We need the driven crank of a two-jaw claw, 2,000 a year. All positions are from the servo axis.

Behind it sits a 20 mm disc horn with four tapped M3 holes on a 14 mm circle. The horn's centre screw has a 5.7 mm head standing 0.65 mm proud of the horn face, and it should stay reachable. At 41 mm from the axis the crank holds a pivot pin with a 4 mm pressed spigot, 1.7 mm long.

The crank also turns a second crank the opposite way at equal speed. That one's axis is 27.5 mm to the left, its arm mirrors this one, and its first tooth is centred 69° round from that arm. Its teeth are ten to the full circle, 22.5° pressure angle, tips at 16.3 mm radius and roots at 10.8 mm. The arm swings from 10° to 81° above horizontal, on the right.

Stall torque is 1.08 N·m, half of it passed on through the teeth. The pin can push along the arm, toward the axis, with 230 N, acting 3 mm behind the crank's mid-plane. Dusty, greased, no dies.

Arm, hub and gear can be one flat plate, so I laser-cut them together from 2 mm 6061-T6 and ream only the 4 mm pin seat.

As the arm swings, the point of mesh moves from 170° to 99° round from it. Five teeth, centred from 51° to 195°, cover that with engagement at both ends. Each tooth is thinned for its share of 0.25 mm backlash, which absorbs cutting error. The tooth force is only 0.54 N·m / 13.75 mm = 39 N.

A 7.5 mm centre hole clears the horn screw's head and lets a key through. The four 3.2 mm holes match the horn; two screws are enough, at 1.08 / 0.014 = 77 N each.

The arm tapers to 9.5 mm at the tip and has a 3 by 21.5 mm slot. Beside the slot's outer end 7.9 mm of width remains. The offset push gives about 150 MPa there, against 275 MPa yield.

The part in FreeCAD (millimetres):

```python
"""Drive crank."""

import math
import FreeCAD as App
import Part
from FreeCAD import Vector

T = 2  # thickness of the plate
CLEAR_D = 3.2
CRANK_X = 13.75
ARM = 41  # from the servo axis to the pivot pin
PIN_SEAT = 4
TEETH, SECTOR_TEETH = 10, 5  # module 2.75; the involutes run up to the tip rounds for a contact ratio of 1.07
TOOTH_STEP = 360 / TEETH
PRESSURE_ANGLE, BACKLASH = 22.5, 0.25
TIP_R, ROOT_R, HUB_R = 16.3, 10.8, 11.5
TIP_ROUND, ROOT_ROUND, HUB_ROUND = 1, 1.4, 1
DRIVE_TOOTH = 51  # from the arm to the first tooth
CRANK_W, CRANK_HEEL = 9.5, 10  # at the tip; how far the outer edge stands off at the hub
SLOT_FROM, SLOT_TO, SLOT_W, SLOT_OFF = 12, 33.5, 3, 0.7
ACCESS_D = 7.5
HORN_CLOCK = 12  # horn holes against the arm
HORN_PCD = 14


def polar(radius, angle, centre=Vector(0, 0, 0)):
    return centre + Vector(radius * math.cos(math.radians(angle)), radius * math.sin(math.radians(angle)), 0)


def heading(a, b):
    return math.degrees(math.atan2(b.y - a.y, b.x - a.x))


HORN_HOLES = [polar(HORN_PCD / 2, HORN_CLOCK + 90 * i) for i in range(4)]


def line(a, b):
    return Part.LineSegment(a, b).toShape()


def arc(a, b, c):
    return Part.Arc(a, b, c).toShape()


def plate(edges):
    return Part.Face(Part.Wire(edges)).extrude(Vector(0, 0, T))


def upright_edges(shape):
    """The edges that run through the thickness of the plate."""
    return [e for e in shape.Edges if abs(e.CenterOfMass.z - T / 2) < 0.01]


def edges_at_radius(shape, radius):
    return [e for e in upright_edges(shape) if abs(math.hypot(e.CenterOfMass.x, e.CenterOfMass.y) - radius) < 0.01]


def flank(radius, side=1):
    """The point of a tooth's involute at that radius; under the base circle the flank is radial."""
    base = CRANK_X * math.cos(math.radians(PRESSURE_ANGLE))
    roll, pitch_roll = math.acos(min(base / radius, 1)), math.radians(PRESSURE_ANGLE)
    half = math.pi / TEETH / 2 - BACKLASH / CRANK_X / 4 + math.tan(pitch_roll) - pitch_roll - math.tan(roll) + roll
    return polar(radius, side * math.degrees(half))


def tooth():
    base = CRANK_X * math.cos(math.radians(PRESSURE_ANGLE))
    spans = ((base, CRANK_X), (CRANK_X, TIP_R))
    edges = [line(flank(ROOT_R - 1, -1), flank(base, -1))]
    for low, high in spans:
        edges.append(arc(flank(low, -1), flank(low + (high - low) / 3, -1), flank(high, -1)))
    edges.append(line(flank(TIP_R, -1), flank(TIP_R)))
    for low, high in reversed(spans):
        edges.append(arc(flank(high), flank(low + (high - low) / 3), flank(low)))
    edges.append(line(flank(base), flank(ROOT_R - 1)))
    edges.append(line(flank(ROOT_R - 1), flank(ROOT_R - 1, -1)))
    form = plate(edges)
    return form.makeFillet(TIP_ROUND, [e for e in upright_edges(form) if e.CenterOfMass.x > CRANK_X])


def slot():
    x1, x2 = SLOT_FROM + SLOT_W / 2, SLOT_TO - SLOT_W / 2
    low, high = -SLOT_OFF - SLOT_W / 2, -SLOT_OFF + SLOT_W / 2
    return plate([
        line(Vector(x1, low, 0), Vector(x2, low, 0)),
        arc(Vector(x2, low, 0), Vector(SLOT_TO, -SLOT_OFF, 0), Vector(x2, high, 0)),
        line(Vector(x2, high, 0), Vector(x1, high, 0)),
        arc(Vector(x1, high, 0), Vector(SLOT_FROM, -SLOT_OFF, 0), Vector(x1, low, 0)),
    ])


def crank_outline(first_tooth):
    """Arm along x, teeth on the side toward the other crank."""
    form, last_tooth = tooth(), first_tooth + (SECTOR_TEETH - 1) * TOOTH_STEP
    pivot = Vector(ARM, 0, 0)
    heel = Vector(math.sqrt(HUB_R**2 - CRANK_HEEL**2), -CRANK_HEEL, 0)
    tangent = polar(CRANK_W / 2, heading(pivot, heel) + math.degrees(math.acos(CRANK_W / 2 / (heel - pivot).Length)), pivot)
    inner = Vector(math.sqrt(HUB_R**2 - CRANK_W**2 / 4), CRANK_W / 2, 0)
    shoulder = Vector(ARM, CRANK_W / 2, 0)
    crank = plate([
        line(heel, tangent),
        arc(tangent, Vector(ARM + CRANK_W / 2, 0, 0), shoulder),
        line(shoulder, inner),
        arc(inner, polar(HUB_R, (heading(Vector(0, 0, 0), inner) + first_tooth) / 2), polar(HUB_R, first_tooth)),
        line(polar(HUB_R, first_tooth), polar(ROOT_R, first_tooth)),
        arc(polar(ROOT_R, first_tooth), polar(ROOT_R, 90), polar(ROOT_R, last_tooth)),
        line(polar(ROOT_R, last_tooth), polar(HUB_R, last_tooth)),
        arc(polar(HUB_R, last_tooth), polar(HUB_R, 270), heel),
    ])
    teeth = [form.rotated(Vector(0, 0, 0), Vector(0, 0, 1), first_tooth + i * TOOTH_STEP) for i in range(SECTOR_TEETH)]
    crank = crank.multiFuse(teeth).removeSplitter()
    crank = crank.makeFillet(HUB_ROUND, edges_at_radius(crank, HUB_R))
    crank = crank.makeFillet(ROOT_ROUND, edges_at_radius(crank, ROOT_R))
    return crank.cut(slot())


def drive_crank_blank():
    blank = crank_outline(DRIVE_TOOTH)
    blank = blank.cut(Part.makeCylinder(ACCESS_D / 2, T))
    for hole in HORN_HOLES:
        blank = blank.cut(Part.makeCylinder(CLEAR_D / 2, T, hole))
    return blank


blank = drive_crank_blank()
result = blank.cut(Part.makeCylinder(PIN_SEAT / 2, T, Vector(ARM, 0, 0)))
Part.show(result)
```
